- Turns one roller chain of a conveyor belt through half a circle at the tail. Coolant full of steel fines surrounds it, so it is to work without a bearing.
- Datum: the disc's centre. The chain's pins pass at 63 mm radius, 63 mm apart.
- Rollers: 30 mm diameter, 9.4 mm wide. They roll at 51 mm/s, either way.
- The chain's side plates are 10 mm apart inside. Between the rollers they dip to a radius of 42.6 mm.
- It sits on a fixed axle of 25 mm square bar. Stops on the axle can follow its width.
- If the belt jams, one chain may carry 3.33 kN on both strands: 6.7 kN on the disc, 3.33 kN on one roller.
- Wear should be repairable on site.
- 300 a year.

With no bearing wanted, the disc stands still and the chain's own rollers roll round it. Its diameter is 95.8 mm, 0.2 mm less than the 2 × (63 − 15) = 96 mm inside the rollers.

The side plates dip past the rim, so the disc has to run between them. It is 8 mm thick, with 1 mm free on each side. Over the outer 4 mm of radius it narrows to 6 mm, which leads the plates on.

A jammed roller presses 3.33 kN on that 6 mm rim. For radii of 15 and 47.9 mm the contact pressure is √(556 × 115,000 / (π × 11.4)) ≈ 1.3 GPa, which would flatten soft steel. The disc is therefore C45, turned from bar and induction hardened.

A broached 25.5 mm square hole keeps it from turning on the axle. Only half the rim wears; refitted half a turn round, the disc offers the other half.

The part in OpenSCAD (millimetres):

```openscad
// Tail disc. The chain's rollers run round half of its hardened rim; turned over on the axle, it offers the other half

$fn = 192;

PITCH = 63;
ROLLER_D = 30;
TEETH = 6;
PITCH_R = PITCH / 2 / sin(180 / TEETH);
TAIL_DISC_T = 8;
TAIL_DISC_LEAD = [4, 1];
TAIL_DISC_D = 2 * PITCH_R - ROLLER_D - 0.2;
AXLE = 25;
AXLE_PLAY = 0.5;
KEYWAY_R = 0.5;  // against cracks in the quench

eps = 0.01;

module disc() {
    run = TAIL_DISC_LEAD[0];
    fall = TAIL_DISC_LEAD[1];
    r = TAIL_DISC_D / 2;
    face = TAIL_DISC_T / 2;

    difference() {
        rotate_extrude()
            polygon([[0, -face], [r - run, -face], [r, fall - face], [r, face - fall], [r - run, face], [0, face]]);
        linear_extrude(TAIL_DISC_T + 2 * eps, center = true)
            offset(r = KEYWAY_R)
                square(AXLE + AXLE_PLAY - 2 * KEYWAY_R, center = true);
    }
}

disc();
```
